An optical encoder at the bottom of a turntable's pan shaft needs a cover against dust, and the same part must carry a 1 kg slip ring on the shaft's axis against its slight drag. Heights run down from the carrier face above. That carrier has a centring step 159.9 mm across and 2 mm high, and four M3 threads on a 168 mm circle, the first 15° from the read head. The turning encoder ring is 115 mm across and with its screws reaches 18 mm down, like the read head. The head's 4 mm lead leaves outward, 9 mm down. The slip ring's body, 56 mm across, passes up through the cover, and its flange is screwed on from below by four M3 on a 66 mm circle. Forty a year; 30 mm of height is free above the leads.

The slip ring has to run true to the shaft, so the cover is a turned 6061 cup and not a bent sheet. Its 160 mm bore fits over the carrier's step, and the 56.1 mm hole for the slip ring is bored in the same clamping.

The cup is 26 mm high with a 5 mm floor. That puts the floor 21 mm down inside, 3 mm clear of the read head. Five millimetres also gives the slip ring's M3 screws ten turns of thread.

The wall is 8 mm thick, from 160 to 176 mm, because the four long M3 screws run through its full height; a 3.4 mm hole leaves 2.3 mm of metal on either side. A notch 10 mm wide and 14 mm deep in the rim lets the read head's lead out, so the cover comes off without unthreading it. Left open, the notch would also let dust in beside the read head: below the carrier's 2 mm step, about 107 mm² would stay free round the 4 mm lead. So a slit plug of closed-cell foam rubber, 12 mm wide, 15 mm high and 8 mm thick, is pressed into the notch round the lead. It is as thick as the wall, and is squeezed by 2 mm across and by 1 mm under the carrier face. Its slit lets it come off the lead as freely as the cover does.

CAD program (CadQuery, mm):

```python
"""Dust cover, the right way up. The carrier face, from which the brief measures down, is at z = -141; the read head is on the +X side."""

import cadquery as cq

TAP_SIZE = 3
CLEARANCE = 3.4  # ISO 273 medium
LEAD_IN = 0.5

HOUSING_FOOT = -129
CARRIER_T = 12
CARRIER_FACE = HOUSING_FOOT - CARRIER_T
DUST_D, DUST_BORE, DUST_FOOT, DUST_FLOOR, DUST_R, DUST_NOTCH = 176, 160, -167, 5, 84, (10, 14)
SLIP_D = 56
SLIP_R = 33

FLOOR_TOP = DUST_FOOT + DUST_FLOOR

# A turned cup with a lead-in on each outside corner
cover = (
    cq.Workplane("XY", origin=(0, 0, DUST_FOOT))
    .circle(DUST_D / 2)
    .circle((SLIP_D + 0.1) / 2)
    .extrude(DUST_FLOOR)
    .union(
        cq.Workplane("XY", origin=(0, 0, DUST_FOOT))
        .circle(DUST_D / 2)
        .circle(DUST_BORE / 2)
        .extrude(CARRIER_FACE - DUST_FOOT)
    )
    .edges("%CIRCLE")
    .filter(lambda e: abs(e.Center().z - FLOOR_TOP) > 0.01 or e.radius() < SLIP_D)
    .chamfer(LEAD_IN)
)

notch = cq.Workplane("XY", origin=(DUST_R, 0, CARRIER_FACE - DUST_NOTCH[1])).box(
    DUST_D - DUST_BORE, *DUST_NOTCH, centered=(True, True, False)
)
cover = cover.cut(notch)  # lets the read head's lead out; a slit foam plug, 12 x 15 x 8, closes it round the lead

# Bolt holes through the wall, and taps for the slip ring through the floor
cover = (
    cover.copyWorkplane(cq.Workplane("XY", origin=(0, 0, CARRIER_FACE)))
    .polarArray(DUST_R, 15, 360, 4)
    .hole(CLEARANCE)
    .copyWorkplane(cq.Workplane("XY", origin=(0, 0, CARRIER_FACE)))
    .polarArray(SLIP_R, 0, 360, 4)
    .hole(TAP_SIZE)
)

result = cover
```
